- Closes the service opening in a robot's drum base, behind which lie a motor, sensors and a circuit board.
- The drum is 400 mm in outside diameter, with its axis upright. The opening spans 52° and is 150 mm high.
- Four M5 threads in the drum wall take the cover: 28.5° to either side of the opening's middle, and 60 mm above and below it.
- It carries no load beyond a knock or a leaning hand. It should keep out dust and dropped screws, and come off with one key.
- One piece a year, for indoor use.

A flat lid would stand off a round drum, so the cover follows it: 2 mm S235 sheet, rolled to an inside radius of 200 mm and then drilled. Rolling needs no tool made for a single piece, and the curve stiffens the thin sheet.

It laps the opening by 5° on each side, which is 17 mm along the drum, and by 16 mm above and below. That makes it 62° wide and 182 mm high. The lap covers the gap without a seal, which is enough against dust and loose screws.

The four screw holes are 5.5 mm, and fall halfway across the side laps, nearly 9 mm from the opening and from the cover's edge. The half millimetre of play takes up small errors in the rolled radius. At about 0.6 kg it is easily held in one hand while the screws go in.

The part in CadQuery (millimetres):

```python
"""Hatch cover. z runs up the drum's axis from the cover's lower edge, 91 below the opening's middle, which lies toward +x."""

import cadquery as cq

CLEAR = {3: 3.4, 4: 4.5, 5: 5.5, 6: 6.6, 8: 9, 10: 11, 12: 13.5}
DRUM_D = 400
HATCH_SPAN = 52
HATCH_H = 150
HATCH_T = 2
HATCH_LAP = 16
HATCH_LAP_ANGLE = 5
HATCH_SCREW_PITCH = 120

SIDES = (-1, 1)

span = HATCH_SPAN + 2 * HATCH_LAP_ANGLE
part = (
    cq.Workplane("XZ")
    .moveTo(DRUM_D / 2, 0)
    .rect(HATCH_T, HATCH_H + 2 * HATCH_LAP, centered=False)
    .revolve(span, (0, 0, 0), (0, 1, 0))
    .rotate((0, 0, 0), (0, 0, 1), -span / 2)
)

screw_holes = (
    cq.Workplane("YZ", origin=(DRUM_D / 2 - HATCH_T, 0, 0))
    .pushPoints([(0, HATCH_LAP + (HATCH_H + j * HATCH_SCREW_PITCH) / 2) for j in SIDES])
    .circle(CLEAR[5] / 2)
    .extrude(3 * HATCH_T)
)
for i in SIDES:
    part = part.cut(screw_holes.rotate((0, 0, 0), (0, 0, 1), i * (HATCH_SPAN + HATCH_LAP_ANGLE) / 2))

result = part
```
